Each wheel axle of a small indoor rover runs in two 608 bearings (22 mm outside, 7 mm wide), held by a housing on the body's side wall. Distances count outward from the wall's inner face. The wall is 3 mm thick, with a 26 mm hole and four 4.5 mm holes on a 36 mm circle. The bearings occupy −21 to −14 and +4 to +11, and arrive already pressed on the axle, from inboard. A pulley of 36 mm diameter turns inboard of −25. A wheel hub turns outboard of +14, with a 12 mm nose that reaches in to the outer bearing. The body leaves a 54 mm round space about the axle. The wheel's middle is at +28 and takes about 100 N upward at most. A belt pulls on the pulley with 150 N at −31.5. Make 80 a year, for dry rooms.

The wheel puts about 182 N on the outer bearing, and the belt 234 N on the inner one. Alignment matters more than strength, so both seats are one 22 mm H7 bore, finished in a single chucking from 6061-T6 bar.

The axle enters from inboard with its bearings on. A 2 mm lip with a 19 mm opening stops the outer bearing and lets the hub's nose through. A circlip groove, 23 mm across, closes the other end.

The housing is 37 mm long, which leaves 1 mm to the pulley and 1 mm to the hub. Its 25.95 mm pilot centres it in the wall. An 8 mm flange, 44 mm across, bears on the wall's inner face and is tapped M4, so the screws go in from outside and need no nuts. The 30 mm barrel leaves 4 mm of wall round the inner bearing.

CAD program (OpenSCAD, mm):

```openscad
// Bearing housing. Z runs outward from the inboard end. The axle slides in with both bearings on it, and lies between the lip and a circlip.

$fn = 96;

PLATE = 3;
LEAD_IN = 0.5;
BODY_W = 260;
WALL_Y = BODY_W / 2 - PLATE;
// 608 bearing
SEAT_BORE = 22;  // the seat is H7
BEARING_W = 7;
BEARING_SPAN = 25;
HOUSING_L = 37;
BARREL_D = 30;
FLANGE_D = 44;
FLANGE_T = 8;
PILOT_D = 26;
PILOT_L = 13;
PILOT_PLAY = 0.05;
LIP_D = 19;
LIP_T = 2;
HOUSING_PCD = 36;
HOUSING_Y = WALL_Y + PILOT_L - HOUSING_L;
OUTER_BEARING_Y = WALL_Y + PILOT_L - LIP_T - BEARING_W;
INNER_BEARING_Y = OUTER_BEARING_Y - BEARING_SPAN;
BORE_GROOVE_D = 23;  // DIN 472, 22 x 1
BORE_GROOVE_W = 1.1;
SCREW_HOLE_D = 4;

seat = SEAT_BORE / 2;
barrel = BARREL_D / 2;
flange = FLANGE_D / 2;
pilot = (PILOT_D - PILOT_PLAY) / 2;
c = LEAD_IN;
face = HOUSING_L - PILOT_L;
groove = INNER_BEARING_Y - HOUSING_Y;
eps = 0.01;

// A turned outline of (radius, height) points.
module half_section() {
    polygon([
        [seat + c, 0], [barrel - c, 0], [barrel, c],
        [barrel, face - FLANGE_T], [flange - c, face - FLANGE_T], [flange, face - FLANGE_T + c],
        [flange, face - c], [flange - c, face],
        [pilot, face], [pilot, HOUSING_L - c], [pilot - c, HOUSING_L],
        [LIP_D / 2, HOUSING_L], [LIP_D / 2, HOUSING_L - LIP_T],
        [seat, HOUSING_L - LIP_T], [seat, c]
    ]);
}

module housing() {
    difference() {
        rotate_extrude() half_section();

        translate([0, 0, groove - BORE_GROOVE_W])
            cylinder(d = BORE_GROOVE_D, h = BORE_GROOVE_W);

        for (a = [45 : 90 : 315])
            rotate(a)
                translate([HOUSING_PCD / 2, 0, face - FLANGE_T - eps])
                    cylinder(d = SCREW_HOLE_D, h = FLANGE_T + 2 * eps);
    }
}

housing();
```
